On each side of a lift's chest support, a spacer carries one end of the user's hand grip out from a 5 mm steel cheek. Along its axis, the cheek's outer face is at 0 and the grip's flange seats at 42.5 mm. That flange is 40 mm across, with four M5 screws on a 30 mm circle, at 70° and 110° either side of the forward direction. The cheek's lower edge runs 26 mm below the axis. A plastic cover is held by an M4 screw that comes from the front, square to the axis and 29.5 mm from the cheek. A 400 N push on the middle of the grip twists each spacer with up to 53 N·m. 200 a year; it joins the cheek for good.

A permanent joint to a steel cheek means a weld, so the boss is turned from S355 bar, then drilled and tapped.

The outer 19 mm is 40 mm in diameter, to match the flange. It is long enough for four blind M5 threads, 12 mm deep, with their core holes running on below. Sharing 53 N·m on a 15 mm radius, each screw sees 0.9 kN.

Toward the cheek the boss steps down to 30 mm. That leaves 11 mm between it and the cheek's lower edge for the fillet weld; at 40 mm there would be only 6.

The cover's M4 thread enters the rim from the front and runs through the 10 mm wall into the bore. The M5 holes stand 14 mm to either side of it, so they never meet. A 20 mm bore right through takes out about 105 g.

CAD program (CadQuery, mm):

```python
"""Handle boss.

z runs outward from the cheek's outer face, and +x points to the front; FORE, along which the M4 hole is drilled, thus points rearward here.
"""

import math
import cadquery as cq

PITCH = {4: 0.7, 5: 0.8}
CHEEK_Y, CHEEK_T = 37.5, 5
ROOT_Y = 85
ROOT_PCD = 30
ROOT_ANGLE = 70
BOSS_L = ROOT_Y - CHEEK_Y - CHEEK_T
HEAD_SCREW_Y = 72

FORE = (-1, 0, 0)


def circle_of(pcd, count, start=0):
    angles = [math.radians(start + 360 * k / count) for k in range(count)]
    return [(pcd / 2 * math.cos(a), pcd / 2 * math.sin(a)) for a in angles]


def blind_thread(d, depth):
    """What a blind thread takes away, downward from the origin. Its core hole runs three pitches further."""
    r, core = d / 2, d / 2 - PITCH[d] / 2
    deep = depth + 3 * PITCH[d]
    return (
        cq.Workplane("XZ")
        .polyline([(0, 1), (r, 1), (r, -depth), (core, -depth), (core, -deep), (0, -deep - 0.6 * core)])
        .close()
        .revolve(360, (0, 0, 0), (0, 1, 0))
        .val()
    )


ROOT_SCREWS = circle_of(ROOT_PCD, 2, ROOT_ANGLE) + circle_of(ROOT_PCD, 2, -ROOT_ANGLE)

piece = (
    cq.Workplane("XY")
    .circle(30 / 2)
    .extrude(23.5)
    .faces(">Z")
    .workplane()
    .circle(40 / 2)
    .extrude(BOSS_L - 23.5)
    .faces(">Z")
    .edges()
    .chamfer(0.5)
    .faces(">Z")
    .workplane()
    .hole(20)
)

# M5 threads for the root screws
thread = blind_thread(5, 12)
root_holes = (
    cq.Workplane("XY", origin=(0, 0, BOSS_L))
    .pushPoints(ROOT_SCREWS)
    .eachpoint(lambda loc: thread.moved(loc))
)

# M4 thread through the front wall into the bore
head_hole = (
    cq.Workplane(cq.Plane(origin=(20, 0, HEAD_SCREW_Y - CHEEK_Y - CHEEK_T), xDir=(0, 1, 0), normal=FORE))
    .workplane(offset=-1)
    .circle(4 / 2)
    .extrude(1 + 10.5)
)

result = piece.cut(root_holes).cut(head_hole)
```
